Four of these carry a wooden chest, one under each corner, so 2,400 are needed a year.

- The foot sits under a pine base, 20 mm thick, whose grain runs along the chest's width. The base swells about 1.1 percent from front to back.
- The chest's front or back wall stands on the base with its outer face 252.5 mm from the chest's centre line. The foot should reach under that wall and not stand out beyond it.
- With an adult seated over one corner, a single foot may take 1,300 N.
- A felt pad, 70 x 50 x 2 mm, goes under its middle, and nothing hard may touch the floor.
- The base's underside must be at least 25 mm off the floor, pad included.
- People drag the chest, so the foot must not come off sideways.

Dragging is the hard case, so the foot is a long, low block with a wide glue face: 150 x 60 x 30 mm, planed pine. With the pad it lifts the base 32 mm.

It lies with its grain along the chest's width, like the base, so both swell the same way and the glue joint is not strained. Two 4 x 45 mm screws back up the glue. Their heads sit in 90 degree countersinks, 0.5 mm under the surface, and the points go 15.5 mm into the 20 mm base.

The screws are 90 mm apart. That leaves 25 mm of wood between each countersink and the end, and keeps the countersinks clear of the 70 mm pad. On the pad's 3,500 mm², 1,300 N is only 0.37 MPa.

One strip section serves every foot: the long edges are rounded by 1 mm, then it is crosscut and drilled in a jig.

The model, in CadQuery:

```python
"""Foot, as it stands, with the origin in the middle of its underside.

That point is 222.5 mm in front of or behind the chest's centre line,
so the foot's outer side is flush with the wall's outer face.
"""

import cadquery as cq

FOOT_L = 150
FOOT_W = 60
FOOT_H = 30
FOOT_R = 1
CLEAR_D, SINK_D = 4.5, 9
FOOT_PITCH = 90
SIDES = (-1, 1)
FOOT_HOLE_XS = [s * FOOT_PITCH / 2 for s in SIDES]

foot = (
    cq.Workplane("XY")
    .box(FOOT_L, FOOT_W, FOOT_H, centered=(True, True, False))
    .edges("|X")
    .fillet(FOOT_R)
    .faces("<Z")
    .workplane(origin=(0, 0, 0))
    .pushPoints([(x, 0) for x in FOOT_HOLE_XS])
    .cskHole(CLEAR_D, SINK_D, 90)
)

result = foot
```
